In the front of a lift tower is a 44 mm wide opening, and this part covers the lead screw behind it while leaving a way for the lift's arm. Heights are from the bench, depths from the front of two bearing blocks, and widths from the tower's centreline. The opening is to be closed from a shuttle passing at 73 mm up to a cap at 373.5 mm. The blocks' facing surfaces are at 104 and 359 mm, each with two 3.4 mm holes 17.5 mm off centre and 4 mm behind the block's front. Two arm legs, 13 to 21 mm off centre, travel between 121 and 353.5 mm. The arm's body moves 9 mm in front of the blocks and the lift carriage level with their fronts. A hand may press on the part with 20 N. It is wiped with 70% alcohol; yearly need is 400.

Two legs have to pass, so the cover is a strip down the middle: 24 mm wide, leaving a 10 mm slot each side for an 8 mm leg. Above and below the legs' travel it widens to 43 mm and nearly fills the opening.

It is laser-cut and bent from 3.04 mm stainless sheet, then painted. Four tabs fold back onto the facing surfaces of the bearing blocks. They are threaded M3, and the sheet gives six turns of thread, so no loose nuts are needed inside the tower. The upper tabs stay 2.5 mm above the raised legs. Bends have an inside radius of one thickness, with 1.6 mm relief notches beside them.

A 20 N press midway bends the strip by at most 20 x 255³ / (48 x 193000 x 56) = 0.64 mm. The carriage runs 4.5 mm behind it, so they don't touch.

The part in build123d (millimetres):

```python
"""Centre strip. Y runs to the back, and the fronts of the bearing blocks are at y = 192."""

from build123d import *

SEAM = 0.6
CAP_Z = 373.5
SLOT_Z = 77.5
STRIP_T, STRIP_W, STRIP_END_W, STRIP_Y = 3.04, 24, 43, 184.5
TAB_W, TAB_Y, RELIEF = 7.9, 201, 1.6
Z_STROKE = 180
Z_RUNNER = 141.5
Z_CARRIAGE_L = 55
BUFFER = 10
Z_ENDS = (Z_RUNNER - Z_CARRIAGE_L / 2, Z_RUNNER + Z_CARRIAGE_L / 2)
HOUSING_Z = (Z_ENDS[0] - BUFFER, Z_ENDS[1] + Z_STROKE + BUFFER)
BOTH, CUT = (-1, 1), Mode.SUBTRACT
BELOW = (Align.CENTER, Align.CENTER, Align.MAX)


def lifted(places, height):
    return [place * Pos(0, 0, height) for place in places]


def within(frames, places):
    return [frame * place for frame in frames for place in places]


def about(middle, size):
    return middle - size / 2, middle + size / 2


HOUSINGS = [Pos(0, 0, HOUSING_Z[0]), Pos(0, 0, HOUSING_Z[1]) * Rot(0, 180, 0)]
TAB_HOLES = [Pos(side * 17.5, 196, 0) for side in BOTH]


def outline(*corners):
    """A face through corners (u, v) or (u, v, radius)."""
    with BuildSketch(mode=Mode.PRIVATE) as sketch:
        points = [corner[:2] for corner in corners]
        clockwise = Face(Wire.make_polygon(points)).normal_at().Z < 0
        Polygon(points[::-1] if clockwise else points, align=None)
        for u, v, radius in (corner for corner in corners if len(corner) == 3):
            fillet(sketch.vertices().sort_by_distance((u, v, 0))[0], radius)
    return sketch.sketch


def symmetric(*half):
    return outline(*half, *[(-u, *rest) for u, *rest in reversed(half)])


def prism(face, span, plane=Plane.XY, taper=0, mode=Mode.ADD):
    return extrude(plane.offset(span[0]) * face, span[1] - span[0], taper=taper, mode=mode)


def drilled(places, d, depth):
    with Locations(*places):
        Cylinder(d / 2, depth, align=BELOW, mode=CUT)


def folded(plane, line, thickness, radius, span):
    """Sheet folded along its middle line, with one inside radius."""
    with BuildSketch(mode=Mode.PRIVATE) as section:
        with BuildLine():
            FilletPolyline(*line, radius=radius + thickness / 2)
        trace(line_width=thickness)
    prism(section.sketch, span, plane)


def strip_face(tab):
    """The centre strip seen from the front, with tabs of that length before they are folded back."""
    low, high = HOUSING_Z[0] - STRIP_T, HOUSING_Z[1] + STRIP_T
    edge, root, waist = STRIP_END_W / 2, STRIP_END_W / 2 - TAB_W, STRIP_W / 2
    return symmetric((edge, SLOT_Z, 0.5), (edge, low + tab), (root, low + tab), (root, low - RELIEF, 0.7), (waist, low - RELIEF, 0.7),
                     (waist, high + RELIEF, 0.7), (root, high + RELIEF, 0.7), (root, high - tab), (edge, high - tab), (edge, CAP_Z - SEAM, 0.5))


middle = STRIP_Y + STRIP_T / 2
with BuildPart() as strip:
    prism(strip_face(0), about(-middle, STRIP_T), Plane.XZ)
    for z, way in zip(HOUSING_Z, (STRIP_T, -STRIP_T)):
        for side in BOTH:
            line = (middle, z - 1.5 * way), (middle, z + way / 2), (TAB_Y, z + way / 2)
            folded(Plane.YZ, line, STRIP_T, STRIP_T, about(side * (STRIP_END_W - TAB_W) / 2, TAB_W))
    drilled(within(HOUSINGS, lifted(TAB_HOLES, STRIP_T)), 3, STRIP_T)

result = strip.part
```
